The last joint of a robot's wrist is hollow, and its gear room is half full of fluid grease. The inner wall between the open passage and that grease is still missing.

Distances run back from the inner face of the steel tool flange:
- The flange has a reamed hole, 14.98 mm across and 8.5 mm long, ahead of the datum. The wall is fixed here and turns with the flange, at up to 87 rpm.
- From 1 to 59.5 mm it passes a 19 mm bore that spins much faster.
- A ball bearing of 15 mm bore sits from 132.5 to 137.5 mm, and a rubber lip seal for a 15 mm shaft from 137.5 to 144.5 mm.
- The housing ends at 147.5 mm, open to workshop air and fume.

It goes in from the flange's side, through the bearing; the seal is then pushed on from behind. Keep at least 10 mm of free passage. 400 a year.

A lip seal running on metal that is open to fume asks for a surface that won't rust, so I use stainless 304. Drawn tube saves drilling a long hole: 17.46 mm (11/16 in) outside with a 12 mm bore. It leaves 0.77 mm to the spinning bore all round.

Both ends are turned down. In front, a 15 mm seat is pressed into the flange with 0.02 mm of interference, up to a shoulder on the datum. The shoulder sets the depth, and the press closes the joint without a ring or screw.

At the rear, an 18 mm long journal of 14.99 mm carries bearing and seal side by side, so the tube runs true just where the lip touches. It is plunge ground. The lip slides at only π x 15 x 87 / 60 = 68 mm/s, so the steel can stay soft. The end tapers by 0.5 mm a side over 1.5 mm, to 14 mm across. A lip for a 15 mm shaft asks for 13 mm to go on uncut, so the seal is pushed on over a smooth fitting cone that plugs into the bore and covers the tube's edge: 12 mm at its tip, 14.5 mm at its foot.

The tube is 156 mm long and ends flush with the housing.

CAD program (OpenSCAD, mm):

```openscad
/* J6 tube. The flange's inner face, from which the brief measures, lies on z = 20; distances back from it run towards -z. */

$fn = 96;

LEAD = 0.5;  // lead-in chamfer of seats and spigots
SMALL_GRIP = 0.01;
J6_GEAR_OUT_Z = 20;
WRIST_R = 50;
WRIST_NOSE = 77.5;
// the hollow wrist's tube through the gear room: 11/16 in, bore; its 6802; length of its journal
J6_TUBE = [17.462, 12];
TUBE_BEARING = [15, 24, 5];
TUBE_JOURNAL = 18;
LIP_LEAD = [1.5, 0.5];  // the taper over which a lip slides on to its shaft: length, depth
FLANGE_WALL = 8.5;

_low = -WRIST_NOSE - WRIST_R;
_top = J6_GEAR_OUT_Z + FLANGE_WALL;
_r = J6_TUBE[0] / 2;
_bore = J6_TUBE[1] / 2;
_seat = TUBE_BEARING[0] / 2;
_journal = (TUBE_BEARING[0] - SMALL_GRIP) / 2;

J6_TUBE_PROFILE = [
    [_journal - LIP_LEAD[1], _low],
    [_journal, _low + LIP_LEAD[0]],
    [_journal, _low + TUBE_JOURNAL],
    [_r, _low + TUBE_JOURNAL + 2],
    [_r, J6_GEAR_OUT_Z],
    [_seat, J6_GEAR_OUT_Z],
    [_seat, _top - LEAD],
    [_seat - LEAD, _top],
    [_bore + LEAD, _top],
    [_bore, _top - LEAD],
    [_bore, _low + LEAD],
    [_bore + LEAD, _low]
];

module tube() {
    rotate_extrude()
        polygon(J6_TUBE_PROFILE);
}

tube();
```
